- Locates one foot of a plate reader on a baseplate, so that the reader keeps its place beside an automatic plate feeder.
- Measured from the foot's axis and the baseplate's top.
- Foot: round, 33 mm across, 12 mm tall up to the reader's underside. It can be screwed in by up to 6 mm to level the reader, and the 2 mm baseplate already needs 2 mm of that.
- Baseplate: flat, with its nearest edge 22 mm from the axis. Nothing may stand below its underside.
- A shove on the reader puts 144 N sideways on two cups, 72 N on each.
- Bench spills and 70% ethanol.
- Two per unit, 1,000 a year.

A 34 mm bore takes the 33 mm foot with 0.5 mm to spare all round, enough to drop it in by feel. The floor is only 1.5 mm thick, because every millimetre there lifts the reader: with the baseplate it makes 3.5 mm of the foot's 6.

Once the foot is screwed in by 3.5 mm, the reader's underside is 12 - 3.5 + 1.5 = 10 mm above the baseplate. The cup is 8 mm high, which leaves 2 mm free and still surrounds the foot by 6.5 mm.

The outside is a 43 mm square, which just fits the baseplate's edge. Its sides are 4.5 mm thick at their thinnest, ample for 72 N, and its corners have room for screws outside the bore. Two M3 threads in opposite corners take screws from below, so no head stands in the foot's way.

It is milled from 6061-T6 bar in two set-ups, tumbled and anodised.

CAD program (build123d, mm):

```python
"""Cup."""

from build123d import *

SUB = Mode.SUBTRACT
UP, DOWN, RIGHT, LEFT, REAR, FRONT = (0, 0, 1), (0, 0, -1), (1, 0, 0), (-1, 0, 0), (0, 1, 0), (0, -1, 0)
BOTH = (-1, 1)
WASHER = {3: 0.5, 4: 0.8}
Y_ARM, Y_IN, Y_OUT = 89, 252, 383  # middle of the plate under the arm, in the input bay and in the output bay
X_READER = -220
SHEET, SIDE_T, HALF = 1.5, 3, 95  # panels, walls, half the width over the walls
Y_FRONT, Y_BACK = 17.5, 509
FLOOR_Z0, FLOOR_Z1, EDGE_Z = 26, 34, 30.5  # the floor, and the screws into its edges
FOOT_H = 12
FEET = [(x, y) for x in (-81, 81) for y in (40, 452)]
WALL = 3
X_RIGHT = 120
Y_SEAM = 205
Y_COVER_END = 465
Z_HEM = 67
STUDS = [(x, z) for x in (-58, 58) for z in (85, 128)]
DOCK_T = 2
DOCK_RISE = 5
DOCK_WASHER = (16, 1.2)
CUP, CUP_H, CUP_D, CUP_FLOOR, CUP_X, CUP_Y = 43, 8, 34, 1.5, -188, (24, 348)
DECK_LEDGE = 164.5
BAY_L = 138
BAY_W = 115
Z_HOUSING = DECK_LEDGE + SHEET
PAWL_WEB = 138.5
PAWL_SETTER = (87, 9.5)  # the set screw that stops the shut pawl, and so sets its tip to a gauge
PULL_SOLENOID_HOLES = 15  # between the two holes, along x
SOLENOID_STROKE, SOLENOID_EYE, LINK_PIN = 1.7, 23.3, 2  # the part of the stroke that is used; the cross hole, drawn in
SOLENOID_Z = PAWL_WEB + LINK_PIN / 2 - SOLENOID_EYE - SOLENOID_STROKE
MAG_T = 2
BORE_L = 128.8
MAG_Z0 = 188
MAG_X = BORE_L / 2 + MAG_T
FOOT_X = (46, 64)
FOOT_Y = 53.5
BAR_X = BAY_L / 2 - 0.2
BAR_Y = BAY_W / 2 - 0.25
CROSSBAR = (72, 184.5)
HOOK_PIVOT = (51.5, 162.5)
HANDLE_Z = 471
PIVOT_L = 4
RAIL_X = -46
RAIL_Y = 236
RAIL_H = 24
BLOCK_HOLES = (19, 15)
OVERRUN = 2
SHUTTLE_Z0, SHUTTLE_Z1, SHUTTLE_HALF, Y_SCREW_Z = FLOOR_Z1 + RAIL_H, FLOOR_Z1 + RAIL_H + 5, 33, 82
Y_STOPS = (Y_ARM - OVERRUN - SHUTTLE_HALF, Y_OUT + OVERRUN + SHUTTLE_HALF)
NUT_BLOCK = 24
LIFT_ROD_Y = 31
LIFT = 53.5
NEST_Z0 = 119
NEST_Z1 = 125
NUT_FLANGE = 3.5
NEMA17 = 15.5
RAM_Z0 = SHUTTLE_Z1 + 0.3 + NUT_FLANGE
LIFT_STOP_Z, STOP_WASHER = NEST_Z0 - 26, (12, 1)  # the shoulders under the lift's bushes, and what meets them
NEST_SINK, HEAD_SINK = (8.5, 2.5), (6.5, 1.8)  # counterbores: the guide rods float on their screws until these are tightened
BEAM_T = 6
END_T = 8
BEAM_Y = (27, 151)
ARM_X = (-266, 80)
ARM_RODS, X_SCREW, X_STOPS = [(41, 181), (140, 176)], (131.5, 196), (X_READER - 3, 3)
SLAB_X = (33, 63)
HEAD_Z0 = 150
ROOF_Z = (174, 179)
DROP_X = 48
DROP_Y = 96
DROP_RODS = (74, 118)
GRIP_Z = 161
GRIP_WALL = (103, 109)
JAW_IN = 27
JAW_FLAG = (-26.5, 165)
LINK_L = 20
LINK_T = 2
STANDOFF = 10
CHAIN_X = 28.5
BRACKET_Y = 72
TRAY_X = -92
TRAY_Y = (44, 52)
TRAY_Z = (194, 200)
CLIP_LEGS = 2.4
CLIP_GRIP = CLIP_LEGS + WASHER[4]
BOARD_Z = 40
BOARD_T = 1.6
BOARD_HOLES = [(44, 285), (85, 285), (86, 372), (86, 408), (44, 485), (86, 485)]


def at(point, way=UP, x=None):
    """A place whose z axis points along way."""
    return Plane(point, x_dir=x, z_dir=way).location


def pair(x, y, z, way=UP):
    """Four places, mirrored in x and y."""
    return [at((i * x, j * y, z), way) for i in BOTH for j in BOTH]


def flange_of_motor(place, half=NEMA17):
    return [place * p for p in pair(half, half, 0)]


HERE, SHUTTLE, CARRIAGE = [Pos()], Pos(0, Y_IN), Pos(X_READER, 0)
BAYS = [Pos(0, Y_IN), Pos(0, Y_OUT)]
SIDES = [bay * Rot(Z=turn) for bay in BAYS for turn in (0, 180)]  # right then left, or rear then front, of each bay
JAWS = [CARRIAGE * Pos(0, Y_ARM) * Rot(Z=turn) for turn in (0, 180)]
CUPS = [Pos(CUP_X, y, DOCK_T) for y in CUP_Y]
Y_MOTOR = at((RAIL_X, Y_STOPS[1] + SIDE_T, Y_SCREW_Z), FRONT)
X_MOTOR = at((ARM_X[0] - END_T, *X_SCREW), RIGHT)
FLOOR_END, SHUTTLE_END = at((CHAIN_X, 220, FLOOR_Z1), UP, FRONT), at((CHAIN_X, -19, SHUTTLE_Z1), UP, FRONT)
TRAY_END, CARRIAGE_END = (at((x, y, sum(TRAY_Z) / 2), REAR, RIGHT) for x, y in ((TRAY_X + 12, TRAY_Y[1]), (0, BRACKET_Y + STANDOFF)))
CHAIN_ENDS = [FLOOR_END, SHUTTLE * SHUTTLE_END, TRAY_END, CARRIAGE * CARRIAGE_END]
SCREWS = {
    "Foot screw": ("ISO4762 M5x25", [at((x, y, FOOT_H - 3.4), DOWN) for x, y in FEET], HERE),
    "Wall screw": ("ISO7380 M4x10", [at((HALF, y, EDGE_Z), RIGHT) for y in (70, 190, 310, 470)] + [at((-HALF, 430, EDGE_Z), LEFT)], HERE),
    "Angle screw": ("ISO7380 M4x12", [at((-HALF - DOCK_T, y, EDGE_Z), LEFT) for y in (70, 190, 310)], HERE),
    "Dock screw": ("ISO4762 M4x8", [at((-110, y, 2 * DOCK_T + DOCK_RISE + DOCK_WASHER[1])) for y in (40, 330)], HERE),
    "Cup screw": ("ISO10642 M3x8", [at((i * 16.5, -i * 16.5, -DOCK_T), DOWN) for i in BOTH], CUPS),
    "Rail screw": ("ISO4762 M4x16", [at((RAIL_X, RAIL_Y - 150 + 60 * i, FLOOR_Z1 + 9.7)) for i in range(6)], HERE),
    "Bracket screw": ("ISO4762 M4x10", [at((RAIL_X + i * 11, y, FLOOR_Z1 + SIDE_T)) for y in (Y_STOPS[0] - 20, Y_STOPS[1] + 20) for i in BOTH], HERE),
    "Shuttle motor screw": ("ISO4762 M3x6", flange_of_motor(Y_MOTOR * Pos(Z=SIDE_T)), HERE),
    "Board screw": ("ISO4762 M3x12", [at((x, y, BOARD_Z + BOARD_T)) for x, y in BOARD_HOLES], HERE),
    "Shield screw": ("ISO7380 M4x8", [at((CHAIN_X, y, FLOOR_Z1 + SHEET)) for y in (305, 470)], HERE),
    "Solenoid screw": ("ISO7380 M3x5", [at((HALF + WASHER[3], 0, SOLENOID_Z + i * PULL_SOLENOID_HOLES / 2), RIGHT) for i in BOTH], SIDES),
    "Deck screw": ("ISO7380 M4x10", [at((i * HALF, y, 159.5), (i, 0, 0)) for i in BOTH for y in (185, 318, 440)], HERE),
    "Pawl block screw": ("ISO4762 M3x16", [at((87, i * 15, DECK_LEDGE)) for i in BOTH], SIDES),
    "Pawl set screw": ("ISO4026 M3x16", [at((*PAWL_SETTER, PAWL_WEB + 16))], SIDES),
    "Beam screw": ("ISO7380 M3x10", [at((i * HALF, y, z), (i, 0, 0)) for y in (24, 154) for i in BOTH for z in (128, 152)], HERE),
    "End plate screw": ("ISO10642 M3x12", [at((x, y, z), way) for y, way in ((BEAM_Y[0] - BEAM_T, FRONT), (BEAM_Y[1] + BEAM_T, REAR))
                                           for x in (ARM_X[0] - END_T / 2, ARM_X[1] + END_T / 2) for z in (168, 186)], HERE),
    "Arm rod screw": ("ISO10642 M4x16", [at((x, y, z), way) for x, way in ((ARM_X[0] - END_T, LEFT), (ARM_X[1] + END_T, RIGHT)) for y, z in ARM_RODS[x > 0:]], HERE),
    "Arm rod setting screw": ("ISO7380 M4x16", [at((ARM_X[1] + END_T, *ARM_RODS[0]), RIGHT)], HERE),  # floats in its hole, so that the rods are set parallel
    "Arm motor screw": ("ISO4762 M3x12", flange_of_motor(X_MOTOR * Pos(Z=END_T)), HERE),
    "Stop screw": ("ISO4762 M4x5", [at((x, BEAM_Y[1], 185), FRONT) for x in (X_STOPS[0] + SLAB_X[0] - 3.5, X_STOPS[1] + SLAB_X[1] + 3.5)], HERE),  # beside the lead screw
    "Panel screw": ("ISO7380 M4x8", [at((x, y, FLOOR_Z0 - SHEET), DOWN) for x, y in ((-15, 32), (45, 32), (80, 95), (80, 165), (80, 215), (80, 290))], HERE),
    "Housing top screw": ("ISO7380 M3x8", [at((i * 40, 452, Z_HOUSING)) for i in BOTH], HERE),
    "Housing rear screw": ("ISO7380 M4x8", [at((i * 60, Y_BACK, EDGE_Z), REAR) for i in BOTH], HERE),
    "Socket panel screw": ("ISO7380 M3x6", [at((X_RIGHT, 500, z), RIGHT) for z in (36.5, 156)], HERE),
    "Front panel screw": ("ISO7380 M4x10", [at((i * 78, Y_FRONT, 133), FRONT) for i in BOTH], HERE),
    "Front cover screw": ("TAPPING 4.2x13", [at((x, Y_FRONT + SHEET, z), REAR) for x, z in STUDS], HERE),
    "Side cover screw": ("ISO7380 M4x10", [at((HALF + WALL, y, z), RIGHT, way) for y, way in ((Y_SEAM - 11, REAR), (Y_COVER_END + 11, FRONT)) for z in (95, 135)], HERE),
    "Corner cover screw": ("ISO7380 M4x10", [at((HALF + WALL, y, Z_HEM - 10), RIGHT, UP) for y in (50, 170)], HERE),
    "Corner top screw": ("ISO4762 M4x14", [at((ARM_X[1], 92, 209), LEFT)], HERE),
    "Left cover screw": ("ISO4762 M4x10", [at((-HALF - WALL, y, 115), LEFT) for y in (180, 340, 445)], HERE),
    "Shuttle screw": ("ISO4762 M5x12", [Pos(RAIL_X) * p for p in pair(*BLOCK_HOLES, SHUTTLE_Z1)], [SHUTTLE]),
    "Nut block screw": ("ISO10642 M4x12", [at((RAIL_X, i * 6, SHUTTLE_Z0), DOWN) for i in BOTH], [SHUTTLE]),
    "Shuttle nut screw": ("ISO4762 M3x10", [at((RAIL_X + i * 8, -NUT_BLOCK / 2 - NUT_FLANGE, Y_SCREW_Z), FRONT) for i in BOTH], [SHUTTLE]),
    "Lift motor screw": ("ISO10642 M3x8", pair(NEMA17, NEMA17, SHUTTLE_Z1), [SHUTTLE]),
    "Guide screw": ("ISO4762 M4x12", pair(10.5, 39, SHUTTLE_Z0, DOWN), [SHUTTLE]),
    "Lift nut screw": ("ISO7380 M3x10", [at((0, i * 8, RAM_Z0 - NUT_FLANGE), DOWN) for i in BOTH], [SHUTTLE]),
    "Ram screw": ("ISO10642 M3x16", [at((i * 8.8, 0, NEST_Z1)) for i in BOTH], [SHUTTLE]),
    "Nest screw": ("ISO7380 M4x12", [at((0, i * LIFT_ROD_Y, NEST_Z1 - NEST_SINK[1])) for i in BOTH], [SHUTTLE]),
    "Lift stop screw": ("ISO7380 M4x8", [at((0, i * LIFT_ROD_Y, LIFT_STOP_Z - LIFT - STOP_WASHER[1]), DOWN) for i in BOTH], [SHUTTLE]),
    "Arm nut screw": ("ISO4762 M3x10", [at((SLAB_X[0] - NUT_FLANGE, X_SCREW[0], X_SCREW[1] + i * 8), LEFT) for i in BOTH], [CARRIAGE]),
    "Drop motor screw": ("ISO4762 M2.5x8", flange_of_motor(Pos(DROP_X, DROP_Y, ROOF_Z[1]), 11.5), [CARRIAGE]),
    "Cable bracket screw": ("ISO7380 M3x8", [at((SLAB_X[0] - SHEET, 58, z), LEFT) for z in (178.5, 186.5)], [CARRIAGE]),
    "Carriage clip screw": ("ISO7380 M4x8", [at((-44, BRACKET_Y, 199), FRONT, RIGHT)], [CARRIAGE]),
    "Wall clip screw": ("ISO7380 M4x10", [at((HALF, 120, 135), RIGHT, FRONT)], HERE),
    "Floor clip screw": ("ISO7380 M4x8", [at((55, y, FLOOR_Z1 + CLIP_GRIP), UP, RIGHT) for y in (250, 170)], HERE),
    "Chain screw": ("ISO10642 M3x8", [at((i * LINK_L / 4, 0, LINK_T)) for i in BOTH], CHAIN_ENDS),
    "Tray screw": ("ISO4762 M3x16", [at((ARM_X[1] + END_T, y, sum(TRAY_Z) / 2), RIGHT) for y in (60, 105)], HERE),
    "Drop rod screw": ("ISO7380 M3x8", [at((DROP_X, y, HEAD_Z0 + HEAD_SINK[1]), DOWN) for y in DROP_RODS], [CARRIAGE]),
    "Flag screw": ("ISO4762 M3x6", [at((JAW_FLAG[0], JAW_IN, JAW_FLAG[1]), FRONT)], JAWS[:1]),
    "Grip motor screw": ("ISO4762 M2x8", flange_of_motor(at((0, GRIP_WALL[1], GRIP_Z), REAR), 8), [CARRIAGE]),
    "Channel screw": ("ISO4762 M3x8", [at((x, j * FOOT_Y, MAG_Z0 + MAG_T)) for x in FOOT_X for j in BOTH], SIDES),
    "Crossbar screw": ("ISO4762 M3x16", [at((i * CROSSBAR[0], BAR_Y, CROSSBAR[1]), REAR) for i in BOTH], SIDES),
    "Hook screw": ("ISO4026 M4x5", [at((i * (BAR_X - 0.5), *HOOK_PIVOT), (i, 0, 0)) for i in BOTH], SIDES),
    "Handle screw": ("ISO7380 M4x6", [at((MAG_X + PIVOT_L, 0, HANDLE_Z), RIGHT)], SIDES),
}
PITCH = {2: 0.4, 2.5: 0.45, 3: 0.5, 4: 0.7, 5: 0.8}


def screw_size(standard):
    kind, size = standard.split()
    return kind, *map(float, size.lstrip("M").split("x"))


def pin(d, z0, z1, places=HERE, mode=Mode.ADD):
    with Locations(*[p * Pos(Z=(z0 + z1) / 2) for p in places]):
        Cylinder(d / 2, abs(z1 - z0), mode=mode)


def drill(places, d, depth):
    pin(d, -depth, 0, places, SUB)


def tap(name, places=None, past=3):
    """Threads for these screws, so many pitches past their tips."""
    _, d, length = screw_size(SCREWS[name][0])
    drill(places or SCREWS[name][1], d, length + past * PITCH[d])


with BuildPart() as cup:
    with BuildSketch():
        RectangleRounded(CUP, CUP, 3)
    extrude(amount=CUP_H)
    pin(CUP_D, CUP_FLOOR, CUP_H, mode=SUB)  # takes a foot of the reader
    tap("Cup screw", past=6)

result = cup.part
```
